Design the end piece of a water-cooled welding neck, which holds the contact tip. Two per torch, 600 a year.

Zero is the tip's seat; count up the neck. The tip has an M8 stud, 8 mm long. A ceramic gas diffuser screws on outside with M14 × 1 from 0 to 6 mm and ends at 20 mm. Its end must press a 3 mm plastic lip, with a 14.2 mm hole, against a shoulder of yours. The neck is a 16 mm tube with a 13 mm bore and ends at 26 mm. Inside it, a 6 mm tube with a 5 mm bore ends at 24 mm; it brings the 1.2 mm wire in a 3.5 mm liner, with the gas round it. Cooling water turns back at 35 mm and must not leak. The part carries 300 A, and the gas must come out inside the diffuser.

Heat has to get from the tip to the water, and 300 A the other way, so the part is turned from solid copper.

Outside it has three steps. The first is 14 mm in diameter, with the diffuser's thread at its start. It ends at 23 mm, where the 16 mm step gives the shoulder that the lip needs. A 12.9 mm spigot then enters the neck by 5 mm. Spigot and inner tube, in its 6.1 mm socket 7 mm deep, are silver-soldered, which closes the water space.

A 5 mm hole leads wire and gas on to the M8 thread. Just above the tip's stud, a 3 mm cross hole lets the gas out on two sides: 14 mm² against the 10 mm² round the liner, so it doesn't throttle.

Between the two threads about 78 mm² of copper remain, or 3.8 A/mm².

The outside thread ends in a relief groove 12.6 mm in diameter from 6 to 8 mm. If it ended at 6 mm against the full 14 mm diameter, its run-out, up to 2 mm long, would stop the diffuser that much short of pressing the lip. In the groove 74 mm² of copper remain, the least in the part, or 4.0 A/mm².

The model, in OpenSCAD:

```openscad
/* Tip holder. */

$fn = 96;
eps = 0.5;

EDGE = 0.5; // lead-in chamfer of seats and spigots
POINT = tan(20) / 2;

NECK_D = 16;
NECK_WALL = 1.5;
TIP_HOLDER_LONG = 26;

CORE_D = 6;
CORE_WALL = 0.5;
CORE_END = TIP_HOLDER_LONG - 2;
BRAZE = 0.1; // play of a brazed socket
WIRE_WAY = CORE_D - 2 * CORE_WALL;

TIP_THREAD_D = 8;
TIP_PITCH = 1.25;
TIP_THREAD = 10;
TIP_SPIGOT = TIP_HOLDER_LONG + 5;
TIP_SPIGOT_D = NECK_D - 2 * NECK_WALL - BRAZE;

DIFFUSER_THREAD_D = 14;
// the thread runs out into it, so that the diffuser reaches the lip
DIFFUSER_RELIEF_D = 12.6;
DIFFUSER_RELIEF_START = 6;
DIFFUSER_RELIEF_END = 8;
DIFFUSER_LONG = 20;
BUSH_LIP = 3;
TIP_SHOULDER = DIFFUSER_LONG + BUSH_LIP;

GAS_HOLE_D = 3;

module tip_holder() {
    thread = DIFFUSER_THREAD_D / 2;
    relief = DIFFUSER_RELIEF_D / 2;
    lip = NECK_D / 2;
    spigot = TIP_SPIGOT_D / 2;

    rotate_extrude()
        polygon([
            [0, 0],
            [thread - EDGE, 0],
            [thread, EDGE],
            [thread, DIFFUSER_RELIEF_START],
            [relief, DIFFUSER_RELIEF_START],
            [relief, DIFFUSER_RELIEF_END],
            [thread, DIFFUSER_RELIEF_END],
            [thread, TIP_SHOULDER],
            [lip, TIP_SHOULDER],
            [lip, TIP_HOLDER_LONG - EDGE],
            [lip - EDGE, TIP_HOLDER_LONG],
            [spigot, TIP_HOLDER_LONG],
            [spigot, TIP_SPIGOT - EDGE],
            [spigot - EDGE, TIP_SPIGOT],
            [0, TIP_SPIGOT]
        ]);
}

// A tapped hole going up from z = 0, with its core drilled two pitches deeper.
module tapped_hole(d, depth, pitch) {
    core = (d - pitch) / 2;
    deep = depth + 2 * pitch;

    rotate_extrude()
        polygon([
            [0, -eps],
            [d / 2, -eps],
            [d / 2, depth],
            [core, depth],
            [core, deep],
            [0, deep + 2 * POINT * core]
        ]);
}

module tip_holder_bores() {
    tapped_hole(TIP_THREAD_D, TIP_THREAD, TIP_PITCH);

    translate([0, 0, CORE_END])
        cylinder(d = CORE_D + BRAZE, h = TIP_SPIGOT - CORE_END + eps);

    translate([0, 0, TIP_THREAD - eps])
        cylinder(d = WIRE_WAY, h = CORE_END - TIP_THREAD + 2 * eps);
}

// into the diffuser
module gas_holes() {
    translate([0, 0, TIP_THREAD + 2.5])
        rotate([90, 0, 0])
            cylinder(d = GAS_HOLE_D, h = DIFFUSER_THREAD_D + 2 * eps, center = true);
}

difference() {
    tip_holder();
    tip_holder_bores();
    gas_holes();
}
```
